- Carries the cross shaft from which a rover's rear bumper swings.
- Datum: rear face of the square end beam, at the height of its bolt holes; y from the centre plane.
- End beam: 30 mm high, M6 bolts at y ±58 and ±150.
- Four bearing blocks, each 24 mm wide, at y ±35 and ±85. They stand with their undersides 12 mm below the datum and their front faces 2 mm behind it. Each has two M4 threads from below, 17 mm behind the datum, at 6 mm either side of its middle.
- Shaft axis: 37.4 mm behind and 5 mm above the datum.
- M5 fixing points at y ±125, ±145 and ±165, 20 mm behind the datum.
- Load: 0.3 kg of bumper, and 70 N forward at the shaft in a bump.
- Quantity: one a year. Dry outdoor use.

The beam has one upright face to bolt to and one level face to stand blocks on, so a stock angle is already the right shape. I saw 360 mm of 30 x 30 x 2 mm aluminium and drill it.

The upright leg takes four 6.6 mm holes, 14 mm above the corner, for the end beam's bolts. The level leg has eight 4.5 mm holes for the blocks and six 5.5 mm holes for the M5 points. At 360 mm long it runs 15 mm past the outermost of these.

In a bump the shaft is pushed forward, and the blocks then bear against the upright leg. The 70 N acts 17 mm above the level leg: 1.2 N m, shared by four blocks. The bolted end beam stiffens the thin angle along its length.

The part in build123d (millimetres):

```python
"""Pivot beam.

x runs along the beam from the centre plane (the brief's y), y to the rear from the end beam's rear face,
and z up from the beam's underside, 14 mm below the datum.
The places among the constants are the rover's own: x forward, z up, with the datum at x = -291, z = 240.
"""

from build123d import *

NEAR, FAR = -1, 1
SIDES = {NEAR: "near", FAR: "far"}
UP = (0, 0, 1)
DOWN = (0, 0, -1)
AHEAD = (1, 0, 0)
THICK_PLY = 15
CLEAR = {2.9: 3.2, 3: 3.4, 3.5: 3.8, 4: 4.5, 5: 5.5, 6: 6.6, 10: 10.5}
TAIL_X = -246
TAIL_BACK = TAIL_X - THICK_PLY
END_BEAM, END_BEAM_Z, END_BEAM_BOLTS, PIVOT_BEAM_BOLTS = (30, 30, 2, 460), 240, (-58, 58), (-150, 150)
PIVOT_BEAM, PIVOT_BEAM_AT = (30, 30, 2, 360), (TAIL_BACK - END_BEAM[0], 226)
BEAM_SCREW_X, BEAM_SCREW_YS, BEAM_SPARE_Y = -311, (125, 165), 145
BLOCK_YS = (-85, -35, 35, 85)
BLOCK_SCREW_X = -308
BLOCK_SCREWS = (-6, 6)


def drill(d, spots, way=UP, depth=None):
    """Holes that enter at the spots, on a face that looks along way."""
    with Locations(*[Plane(p, z_dir=way) for p in spots]):
        Hole(d / 2, depth)


def angle_section(w, h, wall, length):
    """An angle across x, at the start of its length: leg w lies along y, leg h along z."""
    with BuildSketch(Plane.YZ.offset(-length / 2)) as sketch:
        Polygon((0, 0), (w, 0), (w, wall), (wall, wall), (wall, h), (0, h), align=None)
    return sketch.sketch


rise, reach = END_BEAM_Z - PIVOT_BEAM_AT[1], PIVOT_BEAM_AT[0] - BLOCK_SCREW_X
with BuildPart() as beam:
    extrude(angle_section(*PIVOT_BEAM), PIVOT_BEAM[3], dir=AHEAD)
    drill(CLEAR[6], [(y, 0, rise) for y in END_BEAM_BOLTS + PIVOT_BEAM_BOLTS], (0, -1, 0))
    drill(CLEAR[4], [(y + k, reach, 0) for y in BLOCK_YS for k in BLOCK_SCREWS], DOWN)
    drill(CLEAR[5], [(s * y, PIVOT_BEAM_AT[0] - BEAM_SCREW_X, 0) for y in (*BEAM_SCREW_YS, BEAM_SPARE_Y) for s in SIDES], DOWN)

result = beam.part
```
